Two M4 × 16 cap screws join a finger holder to its slide in a desktop gripper. The block under their heads is wanted here.
- Datum: the slide's flat top, midway between the screws, which stand at x ±5. The top spans x -10 to 12 and y -4.5 to 8.5 mm.
- Below the top, the screws pass 6 mm of slide and enter a threaded tongue 7 mm thick. They may not come out underneath.
- A fixed plug hangs over the back right corner, at x 5 to 11 and y 1.5 to 5.5. Its lowest corners are 8.1 mm above the datum, and the slide moves under it.
- With the slide fully back, the rim of a fixed stop pad hangs over the back edge of the top, at x -2.6 to 14 and y 7.5 to 8.5, from 2.2 to 4 mm above the datum.
- Heads should be sunk, so that sleeves and tubes don't catch.
- 600 a year.

The slide's roof is only 6 mm thick, and sinking 4 mm heads into it would leave too little metal. A separate block gives them a home, and a small piece of milled 6061-T6 matches the parts around it.

Two sizes settle its height. A 16 mm screw that passes 6 mm of roof would stick out of the 7 mm tongue, so I put 3.4 mm of block under each head. That leaves 6.6 mm in the thread. A counterbore 4.3 mm deep then covers the head with 0.3 mm to spare. Together they make 7.7 mm, which passes under the plug's corners by 0.4 mm.

The outline roughly follows the slide's top, with the back right corner cut off at a slant and the upper edge chamfered by 0.5 mm. At the back it ends at y 7, short of the slide's own edge, and so clears the stop pad's rim by 0.5 mm.

The part in build123d (millimetres):

```python
"""Top block."""

from build123d import *

UP = (0, 0, 1)
EDGE = 0.5
CLEARANCE = {1.6: 1.8, 2.5: 2.9, 3: 3.4, 4: 4.5}
COUNTERBORE = {1.6: 3.2, 2.5: 5.2, 3: 6, 4: 7.5}
MOUNT_PITCH = 10
SLIDE_LEFT = -10
SLIDE_RIGHT = 12
FRONT_MOUNTS = [(-MOUNT_PITCH / 2, 0), (MOUNT_PITCH / 2, 0)]
TOP_H = 7.7  # it slides under the corners of the plug's hexagon
TOP_BORE = 4.3
TOP_OUTLINE = [(SLIDE_LEFT, -5, 1), (SLIDE_RIGHT + 0.5, -5, 1), (SLIDE_RIGHT + 0.5, 1.5, 1), (7, 7, 1), (SLIDE_LEFT, 7, 1)]


def outline(corners, plane=Plane.XY):
    """A face through corners (u, v, radius)."""
    with BuildSketch(plane) as sketch:
        turning = sum(a[0] * b[1] - b[0] * a[1] for a, b in zip(corners, corners[1:] + corners[:1]))
        Polygon(*[c[:2] for c in (corners if turning > 0 else corners[::-1])], align=None)
        for u, v, radius in corners:
            if radius:
                fillet(sketch.vertices().sort_by_distance((u, v, 0))[0], radius)
    return sketch.sketch


def at_z(z, points):
    return [(x, y, z) for x, y in points]


def facing(way, point, x_dir=None):
    return Plane(origin=point, x_dir=x_dir, z_dir=way).location


def on(way, *points):
    """Places for holes in a face that looks that way."""
    return Locations(*[facing(way, point) for point in points])


def counterbored(size, depth):
    CounterBoreHole(CLEARANCE[size] / 2, COUNTERBORE[size] / 2, depth)


def rim(part, way):
    """The outer edges of the face that lies furthest that way."""
    return part.faces().sort_by(Axis((0, 0, 0), way))[-1].outer_wire().edges()


with BuildPart() as block:
    extrude(outline(TOP_OUTLINE), TOP_H)
    chamfer(rim(block, UP), EDGE)
    with on(UP, *at_z(TOP_H, FRONT_MOUNTS)):
        counterbored(4, TOP_BORE)

result = block.part
```
